A spraying drone stands on two bent tube skids, and something must keep the metal off concrete and truck beds. Design the piece that goes under each bend.

The tube is 34.925 mm across and bends to a centreline radius of 78 mm. The plane of the bend leans 13.5° from upright. At its lowest point the tube's centreline runs 23.5 mm above the ground, and the piece has to fill that height. It mustn't come off when the skid is dragged.

A hard landing puts about 1,030 N on one foot. Expect stones, sun, fertiliser and daily washing. 80,000 a year.

The piece has to cushion, grip and follow a curved tube, so it is a block of EPDM, which bears sun and fertiliser. Compression moulding forms the curved bed directly.

The bed is part of a ring with the bend's own 78 mm radius and 0.05 mm room for adhesive. The rubber therefore touches the tube along its whole length. EPDM takes most glues poorly, so the bed is roughened, primed and set in a toughened, moisture-resistant cyanoacrylate; so prepared, the bond resists dragging.

The block is 76 mm long and 28 mm wide, set 12 mm toward the leg. Its underside lies 23 mm from the centreline, which leaves 5.5 mm of rubber under the middle of the tube. Toward the sides it grows to 6.4 mm, then the rounded lower edges thin it to 2 mm at the very edge.

Because the skid leans 13.5°, a square block would stand on one sharp edge. The lower edges have a 10 mm radius, so the foot rests on a round and reaches the ground 23.5 mm below the centreline.

CAD program (build123d, mm):

```python
"""Foot. Origin at the centre of the skid's bend, x toward the leg."""

from build123d import *

def four(x, y):
    return [(x, y), (-x, y), (-x, -y), (x, -y)]


LEG_D = 34.925
LEG_BEND = 78  # the tightest bend that the soft tube bears


def outline(points, r=0):
    """A sketch through (x, y) or (x, y, corner radius)."""
    with BuildSketch() as sketch:
        area = sum(p[0] * q[1] - q[0] * p[1] for p, q in zip(points, [*points[1:], points[0]]))
        Polygon(*[p[:2] for p in (points if area > 0 else points[::-1])], align=None)
        for p in points:
            if radius := p[2] if len(p) > 2 else r:
                fillet(sketch.vertices().sort_by_distance((p[0], p[1], 0))[0], radius)
    return sketch.sketch.face()


def rect(w, h, r=0, x=0, y=0):
    return outline([(x + u, y + v) for u, v in four(w / 2, h / 2)], r)


def disc(d, x=0, y=0):
    return Face(Wire.make_circle(d / 2, Plane((x, y, 0))))


def prism(sketch, z0, z1, draft=0, edge=0, at=Plane.XY):
    """The sketch at z0, drawn out to z1; it narrows by the draft, and its far edge is rounded."""
    solid = Solid.extrude_taper(sketch, (0, 0, abs(z1 - z0)), draft) if draft else Solid.extrude(sketch, (0, 0, abs(z1 - z0)))
    if edge:
        solid = solid.fillet(edge, solid.faces().sort_by(Axis.Z)[-1].edges())
    return at * (Pos(0, 0, z0) * (solid if z1 > z0 else solid.mirror(Plane.XY)))


def pad(sketches, z0, z1, draft=0, edge=0, at=Plane.XY, mode=Mode.ADD):
    add([prism(s, z0, z1, draft, edge, at) for s in (sketches if isinstance(sketches, list) else [sketches])], mode=mode)


def foot_bed():
    return [Solid.make_torus(LEG_BEND, LEG_D / 2 + 0.05, Plane.XZ), prism(disc(2 * LEG_BEND + 6), -50, 50, at=Plane.XZ)]


with BuildPart() as foot:
    pad(rect(76, 28, 12, 12), -LEG_BEND + 10, -LEG_BEND - 23, 1, 10)
    add(foot_bed(), mode=Mode.SUBTRACT)

result = foot.part
```
